We need 300 small end stops a year for the bay where an empty cassette tray of about 75 g waits on a painted steel trough floor. The tray is 218.4 mm long, its ends are chamfered up to 1.2 mm above the floor, and it is put in by hand; the stop's face must stand 6.2 mm from the floor's right edge, which gives the tray 1.2 mm of play against a fixed edge at its other end. Measured from the trough's front wall, the waiting tray covers 1.3 to 33.7 mm, and other trays pass from 35.3 mm onward and must not touch the stop.

Only a light tray has to be stopped, so a scrap-sized piece of 2 mm DC01 does it. It is laser-cut, welded to the trough's floor and powder coated with it, which leaves no screw head in the way of a tray.

The thickness comes from the tray's end: its chamfer reaches 1.2 mm up, so a 2 mm plate meets 0.8 mm of upright face, and the tray can't ride over it as it would over 1 mm sheet. The plate is 5.7 mm long in the tray's direction, which fills the 6.2 mm available up to 0.5 mm from the floor's edge. Across the trough it measures 27.7 mm, from 2.5 to 30.2 mm behind the front wall. That backs most of the tray's width and stays 5.1 mm clear of the passing trays. The corners are rounded by 1 mm.

CAD program (CadQuery, mm):

```python
"""Bay stop. Welded on the trough's floor

x runs to the right from the face that stops the tray, 6.2 mm from the floor's right edge; y runs backward from 2.5 mm behind the trough's front wall; z = 0 is the floor.
"""

import cadquery as cq

bracket_t = 2
base_w = 470
lane_guide_ys, lane_flare = (42, 74.7), (30, 5)  # the strip whose end is the fixed edge at the tray's other end: its front and back, and its flare's length and depth; the stop is as deep as that end
tray_l = 218.4
spare_tray, bay_play = (354, 57), 0.6


def both(size, middle=0):
    return middle - size / 2, middle + size / 2


spare_bay = both(tray_l + 2 * bay_play, spare_tray[0])

stop = (
    cq.Workplane("XY")
    .box(
        base_w - 0.5 - spare_bay[1],
        lane_guide_ys[1] - lane_flare[1] - lane_guide_ys[0],
        bracket_t,
        centered=False,
    )
    .edges("|Z")
    .fillet(1)
)

result = stop
```
